Needed: the strip that crosses a bookcase's front at its fixed shelf, hiding the shelf's layered edge and keeping the two front uprights the right distance apart.

1. The uprights are 51 wide and 18 thick, with 812 mm between them. Their front faces are flush with this part's.
2. Behind each upright, a case side covers the outer 18 mm. The rest of its rear face is free and may be cut into by up to half its thickness.
3. The shelf is 22 thick, its underside 716 above the floor. Its straight front edge lies 18 mm behind the front face.
4. The shelf carries up to 510 N of books and sags slightly; the strip must follow it without coming loose.
5. No joint may show from the front except the butt lines.
6. Make 120 a year, for a heated room.

With no joint to show, the connection has to lie behind the uprights. I give the strip a half lap at each end: 22 long, 9 thick, on the rear side. It stays 11 mm clear of the case side and gives a glue face of about 22 x 22 mm at each end.

Between the uprights the strip is 812 long, 22 high and 18 thick, so it covers the shelf's edge exactly and fills the depth in front of it. It is glued to the shelf along this whole length and bends with it.

The material is cherry, planed and routed, with the grain lengthwise. The laps' corners have a 6 mm radius, so the matching pockets can be routed with a 12 mm cutter and need no squaring by chisel.

The model, in CadQuery:

```python
"""Shelf rail, lying on its back: y is the height above the floor, z runs from the rear face to the front."""

import cadquery as cq

CASE_W = 914
T = 18  # boards and plywood
SHELF_T = 22
FIXED_Z = (716, 716 + SHELF_T)
STILE_W = 51
OPENING = CASE_W - 2 * STILE_W
LAP_L, LAP_R = 22, 6  # half laps behind the stiles

low, high = FIXED_Z
plane = cq.Plane(origin=(0, (low + high) / 2, 0))

laps = (
    cq.Workplane(plane)
    .box(OPENING + 2 * LAP_L, high - low, T / 2, centered=(True, True, False))
    .edges("|Z")
    .fillet(LAP_R)
)
board = cq.Workplane(plane).box(OPENING, high - low, T, centered=(True, True, False))

result = laps.union(board)
```
